Inside a robot's forearm, a thin steel shaft turns within a tube that turns too. The shaft is 12 mm in diameter, runs at up to 2,390 rpm and has bearings 856 mm apart. This piece steadies it at mid-span.
- Tube bore: 17 mm as drawn, not machined, varying by 0.2 mm either way. Its mouth is chamfered to 17.9 mm.
- Two snap rings on the shaft, 21 mm apart and 14 mm across, keep the piece in place lengthways.
- The piece is put on the shaft first and then pushed with it about 430 mm down the tube.
- It should turn with the tube and let the shaft slip inside it, at up to about 4,300 rpm between the two.
- Nobody can reach it to lubricate it.
- 400 a year.

A 12 mm steel shaft whirls at about 1,450 / L² rpm: 1,980 over 0.856 m, which is below its running speed. A support at mid-span lifts that to about 7,900.

The shaft needs a close bearing, but the tube's bore is rough. So the bush runs on the shaft with 0.04 mm of play, and is 16 mm outside, well clear of the tube. Two O-rings of 1.5 mm cord bridge the gap, in grooves 14.6 mm across and 2 mm wide. In a 17 mm bore they are squeezed by 20%, and by 13 to 27% over the bore's scatter. They centre the bush, grip the tube and slide in without scoring it.

At 20 mm long it has 1 mm of play between the snap rings. It ends its way down the tube against the ring that pushes it, which rubs on its end until the O-rings' push is worn off; grease on the O-rings keeps that push small. The grooves lie 5 mm either side of the middle, which keeps the bush in line. Oil-filled sintered bronze brings its own lubricant. It is turned from bar.

The part in CadQuery (millimetres):

```python
"""Steady bush."""

import cadquery as cq

SLIDE = 0.04  # play of the bush on the shaft

SHAFT = 12
STEADY = (SHAFT + SLIDE, 16, 20)

# O-ring 14 x 1.5: the diameters of the groove's floor and the tube's bore
GROOVE = 14.6
EDGE = 17
THICKNESS = 1.9
WIDTH = THICKNESS + 0.1
STEADY_RINGS = (-5, 5)

bore, outside, length = STEADY

part = (
    cq.Workplane("XY", origin=(0, 0, -length / 2))
    .circle(outside / 2)
    .circle(bore / 2)
    .extrude(length)
    .faces("|Z")
    .edges()
    .chamfer(0.3)
)

for z in STEADY_RINGS:
    groove = (
        cq.Workplane("XY", origin=(0, 0, z - WIDTH / 2))
        .circle(EDGE / 2)
        .circle(GROOVE / 2)
        .extrude(WIDTH)
    )
    part = part.cut(groove)

result = part
```
